The arm of a drone folds for transport about this pin. In flight a separate lock carries the arm; the pin guides it only when that is open. Datum: the top face of the arm's lug, z up; mm.

- Lug: cast aluminium, z 0 to −30, bored 5.
- Upper ear of the root: z 1 to 8, bored 7.
- Lower ear: z −31 to −38, bored 5; a 1 mm friction washer lies between it and the lug.
- Under the lower ear: two nested disc springs, 12 × 4.2, 1.3 high together.
- The springs' 1.1 kN must press the lug onto the washer, not clamp the ears together.
- An unlocked arm of 1.2 kg hangs on it, centred 250 out.
- Wet, with spray liquid.
- 8,000 pins a year.

The springs must pull on the lug and leave the ears alone. So the pin is stepped. A 6.9 mm upper part passes through the upper ear and bears on the lug's top face. It is 8.4 mm long, which leaves the head 0.4 mm clear of the ear. Below it a 4.9 mm shank runs through the lug into the lower ear.

The end is M4 for a lock nut, which squeezes the disc springs. Their 1.1 kN gives 1,100 / 8.8 = 125 MPa in the thread and about 63 MPa on the lug under the step.

A round part with a head and a step, 8,000 times a year, suits cold heading in 23MnB4. Hardening to 35 HRC keeps the shank from wearing, and a coating keeps off rust. The 10 mm head has a 3 mm hexagon socket to hold the pin while the nut is turned.

The model, in CadQuery:

```python
"""Fold pin. Its origin is on its step. The disc springs draw this onto the lug, and the lug onto its washer: 1.1 kN, which holds the arm with about 1.5 N m."""

import math

import cadquery as cq

PIN_D = 5
PIN_STEP = 7
PIN_PLAY = 0.12
LUG_HALF = 15
FORK_HALF = 23

PIN_HEAD, PIN_STEP_L, PIN_SHANK, PIN_L = (10, 2.5), FORK_HALF - LUG_HALF + 0.4, FORK_HALF + LUG_HALF - 2, FORK_HALF + LUG_HALF + 8

r, step, head, top = (PIN_D - PIN_PLAY) / 2, (PIN_STEP - PIN_PLAY) / 2, PIN_HEAD[0] / 2, PIN_STEP_L + PIN_HEAD[1]
socket = cq.Workplane("XY", origin=(0, 0, top)).polygon(6, 2 * 1.5 / math.cos(math.pi / 6)).extrude(-2)
pin = (
    cq.Workplane("XZ")
    .polyline([(0, top), (head - 0.6, top), (head, top - 0.6), (head, PIN_STEP_L), (step, PIN_STEP_L), (step, 0), (r, 0), (r, -PIN_SHANK), (2, -PIN_SHANK - 0.8), (2, 0.4 - PIN_L), (1.6, -PIN_L), (0, -PIN_L)])
    .close()
    .revolve(360, (0, 0), (0, 1))
    .cut(socket)
)

result = pin
```
